We need the starboard propeller for a small pool boat, 20,000 a year. It should give about 0.55 N from rest at 2,000 rpm; the boat then cruises at 0.25 m/s. Driving ahead, it turns clockwise as seen from astern, and it also runs in reverse to brake.

Distances are astern from the motor's face. The stainless shaft is 4 mm across, with a flat that leaves 3.5 mm, from 10.5 to 22.5 mm, where it ends in an M2 thread. A fixed cap ends at 10 mm, but its screw heads reach 12.4 mm, and within 20 mm of the axis the guard ring's four struts reach 15.8 mm. A guard ring of 43.2 mm bore surrounds the propeller from 14 to 27 mm and must not be touched.

The motor gives 12 mN m continuously and 25 at its peak. The water is chlorinated and carries hair and grit.

Thrust at low speed matters more than top speed, so the propeller fills the ring: 40 mm across, with 1.6 mm of clearance. The pitch is 20 mm. At 2,000 rpm that would advance 0.67 m/s without slip, well above the boat's 0.25, so the blades still push at cruising speed.

Glass-filled PP keeps thin blades stiff and doesn't mind chlorine. Measured along the shaft, the three blades are 2.5 mm thick at the hub and 1 mm at the tip, with edges 0.8 mm thick that a mould can fill. Square to its face, a blade is about 2 mm thick at the hub, because it is steepest there. Their driving side is plain and their forward side arched. Seen along the shaft they don't overlap, so the injection mould opens along the axis with a stepped parting face and no slides.

The 9 mm hub has a D-shaped bore with 0.06 mm of play at its floor; half a degree of draft widens that to 0.26 mm at the mouth. So the flat bears mainly near the floor. If only 2 mm of its length carries the peak torque, it bears about 21 MPa at its edge, which glass-filled PP still stands. The bore ends on a floor that seats on the shaft's end, and one M2 screw holds it there.

The part in FreeCAD (millimetres):

```python
"""Right propeller."""

import math
import FreeCAD as App
import Part
from FreeCAD import Vector


def tan(degrees):
    return math.tan(math.radians(degrees))


UP, DOWN = Vector(0, 0, 1), Vector(0, 0, -1)
RIB_DRAFT = 0.5
BOSS_D = 6
SHAFT_D, SHAFT_FLAT, SHAFT_OUT = 4, 3.5, 22.5
PROP_D, PROP_PITCH, PROP_BLADES, PROP_HUB, PROP_FROM, PROP_TO, PROP_PLAY = 40, 20, 3, 9, 10.8, 24, 0.06  # at 2000 rpm each gives 0.55 N from rest, and the boat makes 15 m a minute
BLADE_AT, BLADE_LAND = 19, 0.8
BLADE_SECTIONS = [(3.4, 2.3, 2.6), (7.5, 5.2, 2.2), (12, 7.2, 1.9), (16, 6.8, 1.5), (18.6, 4.6, 1.2), (PROP_D / 2 - 0.2, 2.2, 1)]  # radius, half width, thickness along the shaft


def post_along(start, way, length, d=BOSS_D, draft=RIB_DRAFT):
    """A round post that is d across at its start and thickens by its draft."""
    return Part.makeCone(d / 2, d / 2 + length * tan(draft), length, start, way)


def hole_along(start, way, length, d):
    return Part.makeCylinder(d / 2, length, start, way)


def turned(*profile):
    """A solid of revolution about z from its (radius, z) corners."""
    points = [Vector(r, 0, z) for r, z in profile]
    face = Part.Face(Part.makePolygon(points + points[:1]))
    return face.revolve(Vector(0, 0, 0), UP, 360)


def d_section(d, over_flat, z):
    """A round with one flat, which faces +x."""
    r = d / 2
    x = over_flat - r
    y = math.sqrt(r ** 2 - x ** 2)
    top, bottom = Vector(x, y, z), Vector(x, -y, z)
    return Part.Wire([
        Part.Arc(top, Vector(-r, 0, z), bottom).toShape(),
        Part.LineSegment(bottom, top).toShape(),
    ])


def blade_chord(r, half):
    """The two edges of a right-handed blade at radius r."""
    rise = half * PROP_PITCH / (2 * math.pi * r)
    return Vector(r, -half, BLADE_AT - rise), Vector(r, half, BLADE_AT + rise)


def make_right_propeller():
    sections = []
    for r, half, thick in BLADE_SECTIONS:
        lead, trail = blade_chord(r, half)
        land, middle = Vector(0, 0, BLADE_LAND / 2), Vector(r, 0, BLADE_AT)
        back = Part.BezierCurve()  # the arched back faces the bow
        back.setPoles([trail - land, middle - land - Vector(0, 0, 2 * (thick - BLADE_LAND)), lead - land])
        sections.append(Part.Wire([
            Part.LineSegment(lead - land, lead + land).toShape(),
            Part.LineSegment(lead + land, trail + land).toShape(),
            Part.LineSegment(trail + land, trail - land).toShape(),
            back.toShape(),
        ]))
    blade = Part.makeLoft(sections, True, False, False, 8)

    prop = turned((0, PROP_FROM), (PROP_HUB / 2 - 0.15, PROP_FROM), (PROP_HUB / 2, BLADE_AT), (PROP_HUB / 2 - 0.15, PROP_TO - 0.5), (PROP_HUB / 2 - 0.6, PROP_TO), (0, PROP_TO))
    blades = [blade.rotated(Vector(0, 0, 0), UP, i * 360 / PROP_BLADES) for i in range(PROP_BLADES)]
    prop = prop.multiFuse(blades).removeSplitter()

    d, over_flat = SHAFT_D + PROP_PLAY, SHAFT_FLAT + PROP_PLAY
    widening = 2 * (SHAFT_OUT - PROP_FROM) * tan(RIB_DRAFT)
    shaft = Part.makeLoft([
        d_section(d, over_flat, SHAFT_OUT),
        d_section(d + widening, over_flat + widening, PROP_FROM),
    ], True, True)
    prop = prop.cut(shaft)
    prop = prop.cut(hole_along(Vector(0, 0, SHAFT_OUT), UP, PROP_TO - SHAFT_OUT, 2.2))
    prop = prop.cut(post_along(Vector(0, 0, PROP_FROM + 1), DOWN, 1, 3, 45))
    return prop.removeSplitter()


result = make_right_propeller()
Part.show(result)
```
